In a board tester a small air slide pushes an edge socket onto the board. A spacer is needed between the slide's metal end plate and the socket, at a rate of 160 a year.

Datum: the end plate's face, at the socket's centre. Sizes in mm.

- The end plate is 10 thick, with M3 threads 11.5 either side of the datum.
- The socket's back plate, 32 wide and 8 high, must stand 28 in front. It has 3.2 bores in line with the threads.
- The socket's cable runs back over the spacer, its underside 4.4 above the datum.
- Below, 10 is free; sideways, 20 each way.
- The slide pushes with 120 N at most.
- The cable carries 12 V; the spacer under it must insulate.

The spacer must insulate, and a plastic can bear both the slide's 120 N and lightly set screws, so metal has no advantage here. Acetal machines cleanly, keeps its size and needs no finish. I mill it as a plain block, 28 mm long, 32 mm wide and 8 mm high, matching the socket's back plate so that the whole plate is supported. Its top is 4 mm above the centre, just under the cable.

Two 3.4 mm holes run through the full length, 23 mm apart. Long M3 screws pass socket and block and bite in the end plate, so the plastic needs no threads of its own and is only squeezed. Less the holes, the section is 32 × 8 − 2 × 9 = 238 mm², and 120 N makes 0.5 MPa. The screws squeeze harder than the slide: at 0.3 N·m each pulls about 0.3 / (0.2 × 0.003) = 500 N, so the block bears 2 × 500 + 120 = 1120 N, or 4.7 MPa on average. Round the holes it is more: the socket's eyelets, 4.2 mm across, press through a back plate only 1 mm thick, so each screw's pull enters on a ring about 6.2 mm across, less the hole 21 mm², at 500 / 21 = 24 MPa. Acetal yields at about 60 MPa, so it holds, but it will creep a little there and the screws will lose part of their pull; thread locker in the end plate keeps them from turning. At the full torque for steel, over 1 N·m, the ring would bear about 80 MPa, be crushed and let the screws slacken, so they are set to 0.3 N·m.

The holes are eight diameters deep, so they are drilled on end with the block standing in the vice. The upright edges have 1 mm radii. A moulded block would need a tool that 160 a year can't repay.

The part in build123d (millimetres):

```python
"""Side block."""

from build123d import *

CLEAR = {3: 3.4, 4: 4.5, 5: 5.5, 6: 6.6, 8: 9}  # ISO 273, medium
CONTACT_W = 32
CONTACT_H = 8
CONTACT_SCREWS = 23
SIDE_BLOCK_L = 28
SIDES = (-1, 1)


def pair(span):
    """Two points on x, about the origin."""
    return [(side * span / 2, 0) for side in SIDES]


with BuildPart() as block:
    with BuildSketch():
        RectangleRounded(SIDE_BLOCK_L, CONTACT_W, 1, align=(Align.MAX, Align.CENTER))
    extrude(amount=CONTACT_H / 2, both=True)
    with Locations(Plane.YZ), Locations(pair(CONTACT_SCREWS)):
        Hole(CLEAR[3] / 2)

result = block.part
```
